The back of a robot's palm carries four fingers and hinges on the wrist. Datum: wrist centre, z to the fingers, palm toward -y.
- Wrist block: 45 mm wide, 16.4 mm radius about x, swinging ±45°. Its pivots, along x, have 11 mm knurled shanks and 13 mm heads.
- Finger seats (x, y, z; splay, roll): 30, -1, 64.3; 5.3°, -3°. 9, 0, 66.4; 0°, 0°. -11.7, -0.5, 65.1; -5.5°, 3°. -32.2, -2.5, 57.2; -11.2°, 7°. All lean 4° forward. Each finger has two 7 × 3 mm magnets at x ±3.6, y 1, conical sockets at ±4.4, -4.4, and a 0.8 mm cord at y -3.5.
- Front plate: M2 threads at (x, z) = (±33, 49.5), (0, 25), ending at y = -1.2. Its thumb corner, (x, z) = (27.2, 10.5), (50, 10.5), (50, 37), (35, 37), (27.2, 20), reaches back to y = 2. In the plate the thumb's 16 mm barrel swings 90° about (24.5, -16.5, 24.5), axis (-0.55, 0.26, 0.79).
- Slide for the last two fingers' cord: 9.9 × 8 × 12.6 mm, travelling 20 mm from (-19.4, -2.8, 51.5) along (0.31, 0.06, -0.95).
- Wrist cord to tie at x = 16.2, y = 10.2, z = 17; 160 N.
- Sheaths of the first two fingers' cords and of the cord that pulls the slide: they end here in glued ferrules, 4 mm round and 4 mm long, which stand on (28.3, -3.5, 59), (9, -2.3, 60.9) and (-10.2, -1, 23.3) and point along (-0.27, 0.18, -0.95), (0, 0.22, -0.98) and (0.31, 0.06, -0.95).
- Sensor lead, four 0.6 mm wires, to clip at (5.6, 6.5, 22.5).
- 60 yearly.

Four seats at four angles, curved cord ways and a sloping channel in one hollow piece call for sintering, here in PA12. The back wall is 2.4 mm thick.

Two round cheeks reach down beside the wrist block with 0.5 mm of play. They are domed to 5.7 mm on the axis, which gives each pivot's shank 4 mm of seat and sinks its head. Both seats are reamed in line. Over the block the palm is hollowed to 18.2 mm radius, 1.8 mm clear.

Each finger seat has two magnet pockets and two cones 1.3 mm high that fit the finger's sockets. The cords pass through 1.6 mm ways whose lips are rounded to 4 or 4.5 mm, and a cord drawn to and fro with polishing paste smooths them, as tumbling chips don't get in. The slide runs in a channel 10.4 mm wide, whose ends stop it.

The wrist cord is tied round a 3 mm bar left standing across a 1.6 mm slot. In double shear 160 N gives 11 MPa there. Three screws from the back clamp through 3.2 mm of nylon.

The part in CadQuery (millimetres):

```python
"""Palm body."""

import math
import cadquery as cq

X, Y, Z = cq.Vector(1, 0, 0), cq.Vector(0, 1, 0), cq.Vector(0, 0, 1)
SIDES = (-1, 1)
FAR = 70  # reach of a through cut
GAP = 0.3  # running gap between sintered faces
SEAM = 0.25  # round a cover, or a part in a sintered pocket
LEAD = 0.3  # lead-in of bores and shaft ends
M2_CLEAR, M2_HEAD = 2.4, 4.4
INSERT_BOSS = 6
MAGNET_D, MAGNET_T, MAGNET_X, MAGNET_Y = 7, 3, 3.6, 1  # N52; a seat's two pairs hold with 30 N
TENDON_HOLE = 1.6
EYE_RADIUS = 4
SEAT_FLARE = 20
FERRULE_L = 4
FERRULE_MOUTH = 2
FERRULE_SEAT = 4.2
FERRULE_FLOOR = 1.4
FERRULE_BOSS = 6.4
FINGER_HALF = 8.3
FORK_WAYS = (-3.5, -1.2, -1.2)
SEAT_TENDON_Y = FORK_WAYS[0]
KEY_X, KEY_Y, KEY_D, KEY_TIP, KEY_H = 4.4, -4.4, 2.6, 1.3, 1.3  # two cones keep a digit from twisting, and find its seat again
SEATS = {"index": (30, -1, 64.3, 5.3, -3), "middle": (9, 0, 66.4, 0, 0), "ring": (-11.7, -0.5, 65.1, -5.5, 3), "little": (-32.2, -2.5, 57.2, -11.2, 7)}
LEAN = 4  # the fingers lean toward the palm side
CREASES = (-22, -1.3, 19.5)
PALM_ROWS = [(9, -27, 27, -11, 15.8, 1, 3), (13, -28.6, 28.4, -10.5, 15.5, 1.8, 3.6), (19, -31.8, 31.4, -10, 14.8, 2.8, 5), (27.5, -35.5, 34.8, -9.3, 13.8, 3.8, 6),
             (36, -38.3, 37, -8.8, 12.6, 4.2, 6.2), (45, -40.4, 38.4, -8.5, 11.3, 4.2, 5.4), (53, -41.7, 39.4, -8.4, 10, 4.1, 4.2),
             (60, -42.2, 39.9, -8.4, 9, 4, 3.2), (70, -42.2, 40, -8.4, 7.8, 4, 2.4)]
CUP = (1, 0.3, 0, 0.12, 0.55)  # share of the cupping at the left edge, each crease and the right edge
FALL = (1.25, 0.35, 0, 0.2, 0.8)
PALM_RIM, PALM_WALL, PALM_EDGE_Z, HOOD_R = 2.6, 2.4, 10.3, 18.2
PALM_SCREWS = [(-33, 49.5), (33, 49.5), (0, 25)]
PALM_POST_Y, PALM_SCREW_Y = -1.2, 2  # where the plate's posts end and the screws' heads sit
KNUCKLE_WALL = [(-50, 0), (50, 0), (50, 57), (19, 60), (-2, 60), (-14, 58), (-26, 52.5), (-50, 48)]
PLATE_CORNER = [(27.2, 10.5), (50, 10.5), (50, 37), (35, 37), (27.2, 20)]  # the thumb's corner belongs to the plate
CHEEK_X, CHEEK_R, CHEEK_DOME, CHEEK_OUT = 23, 10.5, 28.7, 26.4
CHEEK_ROOT, LIP_HALF, LIP_Y, LIP_Z = ((CHEEK_X - 0.2, 16), (50, 45)), 3.4, 7.4, 21
CUFF, CUFF_HALF = [(8, PALM_EDGE_Z), (17.4, PALM_EDGE_Z), (17.4, 11), (11, 17.4), (8, 17.4)], 25  # y, z
KNUCKLE_GROOVES, KNUCKLE_GROOVE_D, KNUCKLE_GROOVE_L = [(8.4, 66), (8.8, 68), (8, 68)], 6.4, 15  # y, z at each crease
LANE_AT, LANE_TILT, LANE_NOD, LANE_ROLL = (-19.4, -2.8, 51.5), 18, 3.5, 5  # the idler lies in one plane with both seats' ways
LANE_HALF, LANE_TRAVEL, LANE_WALL, LANE_OPEN = 5.2, 20, 1.5, 1.5  # its walls end so far behind the strands
SLIDE_TOP, SLIDE_TAIL, SLIDE_T = 4.3, 8.3, 8
WAY_LIP, WAY_MOUTH, WAY_FLARES = 4.5, 10, {"ring": (35, 3.4), "little": (60, 1.4)}  # under each seat: the lip's radius, its turn at the seat and below, and its cone's length
SHEATH_AIMS, SHEATH_DROP = {"index": (-0.2, 0.1, -1), "middle": (0, 0.15, -1)}, 5.4  # these sheaths end under their seats
SWIVEL_AT, SWIVEL_TILT, SWIVEL_NOD, SWIVEL_OPEN = (24.5, -16.5, 24.5), -35, -15, -119
SWIVEL_R = 8
SWIVEL_LOW = -8.5
SWIVEL_HIGH = 10.2
SWING_RANGE = 90
SWIVEL_WAY_IN = 40  # the barrel is slid in from this side of its axis
SOCKET_PAD = [(11.2, 20.2), (22, 20.2), (23, 19.4), (27.8, 19.4), (34.4, 35), (19, 35), (11.2, 27)]
BLOCK_HALF = 22.5
PIVOT_HEAD = 13
PIVOT_HEAD_T = 1
PIVOT_SHANK = 11
PIVOT_SHOULDER = 5.5
FLEX_LANES = (13, 16.2)
BOLLARD, BOLLARD_D, BOLLARD_SLOT = (10.2, 17), 3, (1.6, 1.2)  # y, z; the slot's width, and its room round the bollard
PALM_CLIP = ((5.6, 6.5, 22.5), Z, Y, 6.6)
CLIP_SIZE, CLIP_HOLE = 4, 1.6


def placed(part, place):
    return cq.Workplane(obj=part.val().moved(place))


def peg(at, way, d, length):
    """A round boss or hole that starts at a point."""
    return cq.Workplane(cq.Plane(cq.Vector(at), normal=way)).circle(d / 2).extrude(length)


def taper(at, way, d0, d1, length):
    return cq.Workplane(obj=cq.Solid.makeCone(d0 / 2, d1 / 2, length, cq.Vector(at), cq.Vector(way)))


def bore(at, way, d, depth, lead=LEAD):
    """A hole with a lead-in at its mouth."""
    return peg(at, way, d, depth).union(taper(at, way, d + 2 * lead, d, lead))


def eye(start, end, flares, radius=EYE_RADIUS, out=0.5):
    """A straight way in which a tendon slides. Each mouth flares on the radius by so many degrees, and runs out as a cone."""
    run, r, mouths = end - start, TENDON_HOLE / 2, []
    for z, inward, flare in ((0, 1, flares[0]), (run.Length, -1, flares[1])):
        turn = math.radians(flare)
        lip = r + radius * (1 - math.cos(turn))
        mouths.append([
            (lip + out * math.tan(turn), z - inward * out),
            (lip, z),
            (r + radius * (1 - math.cos(turn / 2)), z + inward * radius * (math.sin(turn) - math.sin(turn / 2))),
            (r, z + inward * radius * math.sin(turn)),
        ])
    (rim0, lip0, mid0, throat0), (rim1, lip1, mid1, throat1) = mouths
    way = (
        cq.Workplane("XZ")
        .moveTo(0, -out)
        .lineTo(*rim0)
        .lineTo(*lip0)
        .threePointArc(mid0, throat0)
        .lineTo(*throat1)
        .threePointArc(mid1, lip1)
        .lineTo(*rim1)
        .lineTo(0, run.Length + out)
        .close()
        .revolve(360, (0, 0, 0), (0, 1, 0))
    )
    return placed(way, cq.Location(cq.Plane(start, normal=run)))


def ferrule_seat(floor, way, reach, eye_length):
    """The socket of a sheath's ferrule, and the tendon's eye through its floor."""
    return peg(floor, way, FERRULE_SEAT, reach).union(peg(floor, -way, FERRULE_MOUTH, eye_length))


def brick(xs, ys, zs):
    middle = (sum(xs) / 2, sum(ys) / 2, sum(zs) / 2)
    return cq.Workplane("XY", origin=middle).box(abs(xs[1] - xs[0]), abs(ys[1] - ys[0]), abs(zs[1] - zs[0]))


def clip(at, way, root, reach):
    """A slit eye on a stalk, into which a lead is pressed."""
    profile = (
        cq.Sketch()
        .circle(CLIP_SIZE / 2)
        .push([(reach / 2, 0)])
        .rect(reach, CLIP_SIZE - 1)
        .reset()
        .circle(CLIP_HOLE / 2, mode="s")
        .push([(-CLIP_SIZE / 2, 0)])
        .rect(CLIP_SIZE, CLIP_HOLE / 2, mode="s")
        .reset()
        .clean()
    )
    return cq.Workplane(cq.Plane(cq.Vector(at) - way * 1.2, root, way)).placeSketch(profile).extrude(2.4)


def through(points, ys, grow=0):
    """An outline in x and z, drawn out along y."""
    outline = cq.Workplane("XZ", origin=(0, max(ys), 0)).polyline(points).close()
    if grow:
        outline = outline.offset2D(grow, "intersection")
    return outline.extrude(abs(ys[1] - ys[0]))


def spot(place, *point):
    return cq.Vector((place * cq.Location(cq.Vector(*point))).toTuple()[0])


def heading(place, *way):
    return spot(place, *way) - spot(place, 0, 0, 0)


def rot(axis, degrees):
    return cq.Location(cq.Vector(0, 0, 0), axis, degrees)


def eased(rows, count):
    """Rows at even steps, on curves through the given ones that never overshoot them."""
    steps = [math.hypot(b[0] - a[0], max(abs(v - u) for u, v in zip(a[1:4], b[1:4]))) for a, b in zip(rows, rows[1:])]
    rates = [[(v - u) / h for u, v in zip(a, b)] for a, b, h in zip(rows, rows[1:], steps)]
    slopes = [rates[0], *([2 * p * q / (p + q) if p * q > 0 else 0 for p, q in zip(a, b)] for a, b in zip(rates, rates[1:])), rates[-1]]
    out = []
    for i in range(count):
        s, k = i * sum(steps) / (count - 1), 0
        while k < len(steps) - 1 and s > steps[k]:
            s, k = s - steps[k], k + 1
        t, h = s / steps[k], steps[k]
        out.append([(1 + 2 * t) * (1 - t) ** 2 * a + t * (1 - t) ** 2 * h * p + t * t * (3 - 2 * t) * b + t * t * (t - 1) * h * q
                    for a, b, p, q in zip(rows[k], rows[k + 1], slopes[k], slopes[k + 1])])
    return out


def magnet_seat(part, place):
    """Pockets for two magnets, and two cones."""
    up = heading(place, 0, 0, 1)
    for s in SIDES:
        part = part.cut(bore(spot(place, s * MAGNET_X, MAGNET_Y, 0), -up, MAGNET_D + 0.15, MAGNET_T + 0.1, 0.15))
        part = part.union(taper(spot(place, s * KEY_X, KEY_Y, 0), up, KEY_D, KEY_TIP, KEY_H))
    web = brick((-MAGNET_X / 2, MAGNET_X / 2), (MAGNET_Y - MAGNET_X / 2, MAGNET_Y + MAGNET_X / 2), (-MAGNET_T - 0.1, 0))
    return part.cut(placed(web, place))  # no thin web between the pockets


def seat(finger):
    x, y, z, splay, roll = SEATS[finger]
    return cq.Location(cq.Vector(x, y, z)) * rot(Y, splay) * rot(Z, roll) * rot(X, LEAN)


SWIVEL = cq.Location(cq.Vector(*SWIVEL_AT)) * rot(Y, SWIVEL_TILT) * rot(X, SWIVEL_NOD) * rot(Z, SWIVEL_OPEN)
LANE = cq.Location(cq.Vector(*LANE_AT)) * rot(Y, -LANE_TILT) * rot(X, LANE_NOD) * rot(Z, LANE_ROLL)
LANE_END = -LANE_TRAVEL - SLIDE_TAIL


def palm_section(row, wall=0.0, part="skin"):
    """One facet for each finger on face and back, with round edges. "front": all before the plate's inner face; "room": the hollow."""
    z, left, right, face, back, cup, fall = row
    front = [cq.Vector(x, face - cup * c + wall, z) for x, c in zip((left + PALM_RIM, *CREASES, right - PALM_RIM), CUP)]
    if part == "front":
        ends = [front[-1] + X * 15, cq.Vector(front[-1].x + 15, -40, z), cq.Vector(front[0].x - 15, -40, z), front[0] - X * 15]
        return cq.Wire.makePolygon(front + ends, close=True)
    inset = min(7, (right - left) / 2 - 24) + wall / 2
    if part == "room":
        front = [cq.Vector(x, -20, z) for x in (left + PALM_RIM + 1.4, *CREASES, right - PALM_RIM - 1.4)]
        inset -= 0.4
    rear = [cq.Vector(x, back - fall * f - wall, z) for x, f in zip((left + inset, *CREASES, right - inset), FALL)]
    edges = [cq.Edge.makeLine(a, b) for line in (front, rear) for a, b in zip(line, line[1:])]
    for k, x, s in ((0, left, -1), (-1, right, 1)):
        a, b = front[k], rear[k]
        if part == "room":
            edges.append(cq.Edge.makeBezier([a, cq.Vector(a.x, -4, z), cq.Vector(a.x, b.y - 3.4, z), b]))
        else:
            edges.append(cq.Edge.makeBezier([a, cq.Vector(x + s * 0.9, a.y + 1.5, z), cq.Vector(x + s * 1.7, b.y - 3.4, z), b]))
    return cq.Wire.assembleEdges([*edges[:4], edges[9], *edges[7:3:-1], edges[8]])


def palm_loft(wall=0.0, part="skin"):
    rows = eased(PALM_ROWS, 12)
    if part != "skin":
        rows[0][0], rows[-1][0] = rows[0][0] - 0.5, rows[-1][0] + 0.5
    return cq.Workplane(obj=cq.Solid.makeLoft([palm_section(row, wall, part) for row in rows]))


def finger_seats(part):
    """Ends the palm at each finger's seat, and opens it over the wrist block."""
    for finger, xs in zip(("little", "ring", "middle", "index"), zip((-50, *CREASES), (*CREASES, 50))):
        waste = placed(brick((-25, 25), (-25, 25), (0, 30)), seat(finger))
        part = part.cut(waste.intersect(brick((xs[0] - 0.1, xs[1] - 0.1), (-FAR, FAR), (40, 100))))
    part = part.cut(brick((-FAR, FAR), (-FAR, FAR), (0, PALM_EDGE_Z)))
    return part.cut(peg((-CHEEK_X, 0, 0), X, 2 * HOOD_R, 2 * CHEEK_X))


def plate_zone(play):
    """What of the palm is the plate: its face inside the rim, and the thumb's corner."""
    rows = eased(PALM_ROWS, 8)
    left = [(r[1] + PALM_RIM - 0.25 - play, r[0]) for r in rows]
    right = [(r[2] - PALM_RIM + 0.25 + play, r[0]) for r in rows]
    return (
        cq.Workplane("XZ")
        .spline(left)
        .lineTo(*right[-1])
        .spline(right)
        .moveTo(*right[0])
        .lineTo(*left[0])
        .wire()
        .extrude(40)
        .union(brick((CREASES[2], 50), (-40, 0), (0, PLATE_CORNER[2][1] + play)))
        .intersect(palm_loft(PALM_WALL, "front"))
        .cut(brick((-FAR, FAR), (-FAR, FAR), (0, PALM_EDGE_Z)))
        .union(through(PLATE_CORNER, (-40, 2 + play), grow=play))
    )


def swivel_room():
    """Room for the barrel, and for the thumb as it swings."""
    barrel = peg((0, 0, SWIVEL_LOW - GAP), Z, 2 * SWIVEL_R + 1, SWIVEL_HIGH - SWIVEL_LOW + 2 * GAP)
    sweep = [(0, SWIVEL_LOW - GAP), (3.6, SWIVEL_LOW - GAP), (30, -21), (30, 9), (SWIVEL_R, 6), (0, 6)]
    swing = cq.Workplane("XZ").polyline(sweep).close().revolve(SWING_RANGE, (0, 0, 0), (0, 1, 0))
    for turn, side in ((0, 1), (SWING_RANGE, -1)):
        flank = cq.Workplane("XZ").polyline(sweep).close().extrude(side * (FINGER_HALF + 0.7))
        swing = swing.union(flank.rotate((0, 0, 0), (0, 0, 1), turn))
    way_in = brick((0, 20), (-SWIVEL_R - 0.2, SWIVEL_R + 0.2), (SWIVEL_HIGH + GAP - 6, SWIVEL_HIGH + GAP))
    swing = swing.union(way_in.rotate((0, 0, 0), (0, 0, 1), SWIVEL_WAY_IN))
    return placed(barrel.union(swing), SWIVEL)


def bollard():
    """A slot in the lip, open to the wrist and to the hollow, with a round bar across it."""
    width, room = BOLLARD_SLOT
    reach = BOLLARD_D / 2 + room
    slot = (
        cq.Sketch()
        .circle(reach)
        .push([(-reach, 0)])
        .rect(2 * reach, 2 * reach)
        .reset()
        .circle(BOLLARD_D / 2, mode="s")
        .clean()
    )
    return cq.Workplane("YZ", origin=(FLEX_LANES[1] - width / 2, *BOLLARD)).placeSketch(slot).extrude(width)


def finger_way(finger):
    """The straight way from the seat of the ring or the little finger to the hollow."""
    depth = WAY_LIP * sum(math.sin(math.radians(flare)) for flare in (WAY_MOUTH, WAY_FLARES[finger][0])) + 0.1
    return [spot(seat(finger), 0, SEAT_TENDON_Y, z) for z in (0, -depth)]


def palm_ferrule(tendon):
    """The floor of the socket in which a sheath ends in the palm, and the way that the sheath leaves it."""
    if tendon in SHEATH_AIMS:
        way = heading(seat(tendon), *SHEATH_AIMS[tendon]).normalized()
        return spot(seat(tendon), 0, SEAT_TENDON_Y, 0) + way * SHEATH_DROP, way
    return spot(LANE, 0, 0, LANE_END - FERRULE_FLOOR), heading(LANE, 0, 0, -1)


def lane(width, ys, zs):
    """A box in the equaliser's lane."""
    return placed(brick((-width / 2, width / 2), ys, zs), LANE)


def pivot_hole(way, block_face):
    reach = block_face + PIVOT_SHOULDER
    head = peg(way * (reach + 1), -way, PIVOT_HEAD + 2 * SEAM, PIVOT_HEAD_T + 1)
    return head.union(bore(way * (reach - PIVOT_HEAD_T), -way, PIVOT_SHANK, PIVOT_SHOULDER - PIVOT_HEAD_T))


room = palm_loft(PALM_WALL, "room").intersect(through(KNUCKLE_WALL, (-30, 30)))
# what stays inside: the cheeks' roots, the screws' posts, the ferrules' bosses, the equaliser's lane, the rear tendon's lip
for s in SIDES:
    room = room.cut(through([(s * x, z) for x, z in ((CHEEK_ROOT[0][0], 0), *CHEEK_ROOT, (CHEEK_ROOT[1][0], 0))], (-30, 30)))
for x, z in PALM_SCREWS:
    room = room.cut(peg((x, PALM_POST_Y, z), Y, INSERT_BOSS + 0.6, 30))
for floor, way in map(palm_ferrule, SHEATH_AIMS):
    room = room.cut(peg(floor - way * 3, way, FERRULE_BOSS, FERRULE_L + 3))
room = (
    room
    .cut(lane(2 * (LANE_HALF + LANE_WALL), (LANE_OPEN, 20), (LANE_END, SLIDE_TOP + 5)))
    .cut(lane(2 * (LANE_HALF + LANE_WALL), (-SLIDE_T / 2, 20), (LANE_END - FERRULE_FLOOR - FERRULE_L, LANE_END)))
    .cut(brick((FLEX_LANES[1] - LIP_HALF, FLEX_LANES[1] + LIP_HALF), (LIP_Y, 30), (0, LIP_Z)))
)

cheek_outline = brick((-30, 30), (-CHEEK_R, CHEEK_R), (-CHEEK_R, 11)).edges("|X and <Z").fillet(CHEEK_R - 0.01)
cheeks = (
    cq.Workplane("XY")
    .sphere(CHEEK_DOME)
    .rotate((0, 0, 0), (0, 0, 1), 90)
    .union(brick((-CHEEK_OUT, CHEEK_OUT), (-12, 12), (0, 12)))
    .intersect(cheek_outline)
    .cut(brick((-CHEEK_X, CHEEK_X), (-20, 20), (-20, 20)))
)
for s in SIDES:
    cheeks = cheeks.cut(pivot_hole(X * s, BLOCK_HALF))

cuff = cq.Workplane("YZ", origin=(-CUFF_HALF, 0, 0)).polyline(CUFF).close().extrude(2 * CUFF_HALF)
body = palm_loft().union(cuff).cut(room).union(clip(*PALM_CLIP))
body = finger_seats(body).union(cheeks).cut(plate_zone(0.15))
body = body.cut(brick((SOCKET_PAD[1][0], FAR), (-FAR, 2), (SOCKET_PAD[2][1] - GAP, PLATE_CORNER[3][1] - 1)))  # the plate's corner is the wall here
for finger in SEATS:
    body = magnet_seat(body, seat(finger))
for x, (y, z) in zip(CREASES, KNUCKLE_GROOVES):  # grooves between the knuckles
    body = body.cut(taper((x, y, z), (0, 0.1, -1), KNUCKLE_GROOVE_D, 0.6, KNUCKLE_GROOVE_L))
for finger in SHEATH_AIMS:
    floor, way = palm_ferrule(finger)
    body = body.cut(eye(floor, floor - way * SHEATH_DROP, (SEAT_FLARE, SEAT_FLARE)))
    body = body.cut(peg(floor, way, FERRULE_SEAT, FERRULE_L + 1))
for finger, (flare, cone) in WAY_FLARES.items():
    body = body.cut(eye(*finger_way(finger), (WAY_MOUTH, flare), WAY_LIP, cone))
body = body.cut(lane(2 * LANE_HALF, (-8, SLIDE_T / 2 + 0.2), (LANE_END, SLIDE_TOP)))
body = body.cut(ferrule_seat(*palm_ferrule("ring"), FERRULE_L + 1, FERRULE_FLOOR + 1))
for x, z in PALM_SCREWS:
    body = body.cut(peg((x, PALM_SCREW_Y, z), Y, M2_HEAD, 20))
    body = body.cut(peg((x, PALM_SCREW_Y, z), -Y, M2_CLEAR, 5))
    body = body.cut(peg((x, PALM_POST_Y, z), -Y, INSERT_BOSS + 0.6, 9))
body = body.cut(bollard()).cut(swivel_room())

result = body
```
